What we need here is the head of a small posable lamp: it holds the bulb and its shade at the end of an arm. All distances run from the elbow axis along the head.

The head turns on a 5 mm post between two arm strips with 26 mm round ends, set 4 mm apart. A 4 mm stop pin is fixed through it at 8 mm. The bulb holder has a 9 mm base at 87.5 mm and faces away from the elbow. Its two solder tags reach back 6 mm, 9.1 mm apart at the base and spreading. Holder and bulb together are 26 mm long and 11 mm across. The shade is a closed band of 0.15 mm film round the bulb, 68 mm across and 45 mm wide, centred at 120 mm. A 1.6 x 0.8 mm flat twin lead comes from the elbow to the tags.

Stay under 12 g, as the lamp tips easily. People push the tip with 5 N while the pin is against its stop. Yearly need: 100.

Twelve grams has to reach round a 68 mm shade, so I use an open oval, 112 x 78 mm, on a 12 mm neck. Routed from 4 mm birch plywood it weighs about 11 g. The 26 mm boss matches the arm's ends and fills the gap between them.

A tongue stands into the oval for the holder. It narrows from 12 to 9 mm at the tip, so the solder tags sit astride it. The film passes through two slits, 1.6 mm wide and 47 mm long. The band hugs their inner walls, which centre it, and their ends keep it from sliding. Outside each slit the rim is down to 2.3 mm at one point, so it needs careful handling there.

Two 2.4 mm holes lead the cable through the neck and back through the tongue. With 5 N at the tip, 172 mm out, the neck bends at its hole with 5 x 154 / 95 = 8 MPa, which is low for birch plywood.

The part in CadQuery (millimetres):

```python
"""Head frame."""

import math
import cadquery as cq

PLY = 4  # set to the sheet as measured: the places of the slits follow it
CORNER_R = 1.2  # inside corners, for a 2 mm cutter
LEAD_IN = 0.4  # chamfer at the mouths of holes
BOSS_D = 26
PIVOT_HOLE = 5.4  # runs on the 5 mm post
LEAD_HOLE = 2.4
STOP_AT = 8
STOP_HOLE = 4.1
NECK_W = 12
OVAL_FROM, OVAL_TO, OVAL_W = 60, 172, 78
EYE_FROM, EYE_TO, EYE_W = 72, 163, 59
TONGUE_TO, TONGUE_TAPER, TONGUE_TIP_W = 87.5, 4.5, 9
NECK_HOLE_AT, TONGUE_HOLE_AT = 17.5, 81
SHADE_AT, SHADE_D, SHADE_H = 120, 68, 45
FILM = 0.15
SLIT_W = 1.6
SLIT_PLAY = 0.4  # the slit's straight part is so much longer than the film is wide
HEAD_HOLES = [(NECK_HOLE_AT, 0), (TONGUE_HOLE_AT, 0)]
SLIT_Y = math.sqrt((SHADE_D / 2 - FILM) ** 2 - (PLY / 2) ** 2) + SLIT_W / 2  # the closed band hugs the slits' inner walls, which centre it
SLIT_L = SHADE_H + SLIT_PLAY


def bore(part, spots, diameter):
    """Through holes with a lead-in, from the top of the part."""
    return (
        part.faces(">Z")
        .workplane(origin=(0, 0, 0))
        .pushPoints(spots)
        .cskHole(diameter, diameter + 2 * LEAD_IN, 90)
    )


def head_outline():
    neck = cq.Workplane("XY").center(EYE_FROM / 2, 0).rect(EYE_FROM, NECK_W).extrude(PLY)
    oval = (
        cq.Workplane("XY")
        .center((OVAL_FROM + OVAL_TO) / 2, 0)
        .slot2D(OVAL_TO - OVAL_FROM, OVAL_W)
        .extrude(PLY)
    )
    return (
        cq.Workplane("XY")
        .circle(BOSS_D / 2)
        .extrude(PLY)
        .union(neck)
        .union(oval)
        .edges("|Z")
        .filter(lambda e: abs(abs(e.Center().y) - NECK_W / 2) < 0.01)
        .fillet(CORNER_R)
    )


def head_eye():
    """The opening of the oval, with the bulb's tongue standing into it."""
    half = [(OVAL_FROM, NECK_W / 2), (TONGUE_TO - TONGUE_TAPER, NECK_W / 2), (TONGUE_TO, TONGUE_TIP_W / 2)]
    tongue = (
        cq.Workplane("XY")
        .polyline([(x, -y) for x, y in half] + half[::-1])
        .close()
        .extrude(PLY)
    )
    return (
        cq.Workplane("XY")
        .center((EYE_FROM + EYE_TO) / 2, 0)
        .slot2D(EYE_TO - EYE_FROM, EYE_W)
        .extrude(PLY)
        .cut(tongue)
        .edges("|Z")
        .edges("<X")
        .fillet(CORNER_R)
    )


slits = (
    cq.Workplane("XY")
    .pushPoints([(SHADE_AT, SLIT_Y), (SHADE_AT, -SLIT_Y)])
    .slot2D(SLIT_L + SLIT_W, SLIT_W)
    .extrude(PLY)
)

head = head_outline().cut(head_eye()).cut(slits)
head = bore(head, [(0, 0)], PIVOT_HOLE)
head = bore(head, [(STOP_AT, 0)], STOP_HOLE)
head = bore(head, HEAD_HOLES, LEAD_HOLE)

result = head
```
